- Turning core of an outer-rotor motor: joins the magnet ring to the output and carries wires through its middle.
- Datum: axis; z 0 is 2.5 mm below the lower bearing.
- Bearings: 8 mm bores, z 2.5 to 6 and 7.3 to 10.8; inner rings 9.2 mm outside. The rotor must draw out by hand.
- Windings: up to z 10.95, from 8.9 mm radius outward; the wires from coil to coil come in to 8 mm radius, up to z 10.5.
- Slip ring from below: 5.9 x 10 mm, its flange against z -0.3, held by an M8 x 0.5 nut.
- Steel ring: bore 31.5 mm, outside 34.5 mm, top z 13.4.
- Output flange on z 14.4: centring pocket 8.2 x 0.8 mm; pegs 3.8 x 2 mm on a 23 mm circle at 120° and 240°; M2 screws on a 12 mm circle at 0°, 120° and 240°.
- Four 0.4 mm leads leave at 45°. A socket, 5.4 x 4.4 mm at (12.8, -0.6), hangs to z 14.15.
- 0.04 N m; 0.52 N m bending; 900 rpm.
- 100 yearly.

A separate shaft pressed into a cap would add a joint just where runout matters. Shaft and cap are therefore one piece, turned from 7075 bar, with the shaft, bore and ring seat cut in one chucking.

The slip ring sets a 6 mm bore, and the bearings a 7.98 mm outside that slides through them. That leaves a 1 mm wall. Bending gives 520 N mm / 34 mm³ = 15 MPa, so the thin wall is no concern. A 9.2 mm collar bears on the upper inner ring only.

The cap is 2.4 mm thick and clears the windings by 1 mm. A pad 16 mm across thickens it to 3 mm under the M2 threads. The thread at 0° uses all of that; the other two end after 2.6 mm.

On top, an 8 mm pilot centres the flange, and two 4 mm holes take its pegs. A groove 3 mm wide and 1 mm deep leads the wires out, and a dip of 0.5 mm clears the socket.

CAD program (CadQuery, mm):

```python
"""Rotor hub."""

import math
import cadquery as cq

LEAD_IN = 0.3
MOTOR_D = 34.5
MOTOR_H = 14.4
EDGE = 0.2  # edge break on turned pieces
M2 = 2
M2_PITCH = 0.4
HUB_TOP = 10.8
SHAFT_D = 8
SHAFT_PLAY = 0.02  # the shaft slides dry through both inner rings, and draws out again once the M8 x 0.5 nut is unscrewed
RING_TOP = 13.4
RING_STEP_BORE = 31.5
RING_PLAY = 0.04
CAP_Z, CAP_BEVEL = 12, 0.3
PAD_D, PAD_Z = 16, 11.4  # thickens the cap for its threads
PILOT_D, PILOT_H = 8, 0.7  # centres the flange
COLLAR_D = 9.2  # bears on the upper inner ring
SHAFT_END, SHAFT_BORE = -0.3, 6
HUB_PCD, HUB_SCREW_ANGLES = 12, (0, 120, 240)
SPARE_THREAD = 2.6  # at 120 and 240 degrees, for M2 x 7; a longer screw stops at the thread's end, short of the upper bearing
HUB_THREAD_ENDS = (PAD_Z, MOTOR_H - SPARE_THREAD, MOTOR_H - SPARE_THREAD)
THREAD_SINK = 0.1  # beyond the thread's diameter, so that the flange's brass sleeve round the screw at 0 degrees, 3 mm outside and 2.2 inside, bears with its whole face
PEG_PCD = 23
PEG_HOLE_D = 4
PEG_ANGLES = (120, 240)
WAY_ANGLE, WAY_W, WAY_DEPTH, WAY_END = 45, 3, 1, 5.5  # groove for the upper leads
DIP, DIP_Y, DIP_DEPTH = (5.8, 6.2), -0.5, 0.5  # under the port board's socket
UPPER_SOCKET_X = 12.8


def polar(radius, angle):
    return radius * math.cos(math.radians(angle)), radius * math.sin(math.radians(angle))


def level(z):
    return cq.Workplane("XY", origin=(0, 0, z))


HUB_SCREWS = [polar(HUB_PCD / 2, a) for a in HUB_SCREW_ANGLES]
PEGS = [polar(PEG_PCD / 2, a) for a in PEG_ANGLES]


def turned(*corners):
    """Half section of a turned piece, from corners (diameter, height) or (diameter, height, chamfer)."""
    spots = [cq.Vector(c[0] / 2, c[1], 0) for c in corners]
    points = []
    for i, (corner, spot) in enumerate(zip(corners, spots)):
        if len(corner) == 3:
            for neighbour in (spots[i - 1], spots[(i + 1) % len(spots)]):
                points.append(spot + (neighbour - spot).normalized() * corner[2])
        else:
            points.append(spot)
    return cq.Workplane("XZ").polyline([(p.x, p.y) for p in points]).close()


def lead_way(z, length):
    """Plan of the way that the upper leads take out of the shaft's bore."""
    return level(z).center(*polar(length / 2, WAY_ANGLE)).slot2D(length + WAY_W, WAY_W, WAY_ANGLE)


SHAFT_FIT, RING_FIT, PILOT_TOP = SHAFT_D - SHAFT_PLAY, RING_STEP_BORE - RING_PLAY, MOTOR_H + PILOT_H
HUB_SECTION = (
    (SHAFT_BORE, SHAFT_END, EDGE), (SHAFT_FIT, SHAFT_END, LEAD_IN),
    (SHAFT_FIT, HUB_TOP), (COLLAR_D, HUB_TOP), (COLLAR_D, PAD_Z), (PAD_D, PAD_Z, EDGE), (PAD_D, CAP_Z), (RING_FIT, CAP_Z, LEAD_IN), (RING_FIT, RING_TOP),
    (MOTOR_D, RING_TOP), (MOTOR_D, MOTOR_H, CAP_BEVEL), (PILOT_D, MOTOR_H), (PILOT_D, PILOT_TOP, LEAD_IN), (SHAFT_BORE, PILOT_TOP, LEAD_IN))

hub = (
    turned(*HUB_SECTION)
    .revolve(360, (0, 0, 0), (0, 1, 0))
    .copyWorkplane(level(MOTOR_H))
    .pushPoints(PEGS)
    .cskHole(PEG_HOLE_D, PEG_HOLE_D + 2 * LEAD_IN, 90)
    .pushPoints(HUB_SCREWS)
    .hole(M2 - M2_PITCH)
)
for spot, end in zip(HUB_SCREWS, HUB_THREAD_ENDS):
    hub = hub.pushPoints([spot]).cskHole(M2, M2 + 2 * THREAD_SINK, 90, depth=MOTOR_H - end)

dip = (
    level(MOTOR_H)
    .center(UPPER_SOCKET_X, DIP_Y)
    .rect(*DIP)
    .extrude(-DIP_DEPTH)
    .edges("|Z")
    .fillet(WAY_W / 2)
)
hub = hub.cut(lead_way(PILOT_TOP, WAY_END).extrude(-PILOT_H - WAY_DEPTH)).cut(dip)

result = hub
```
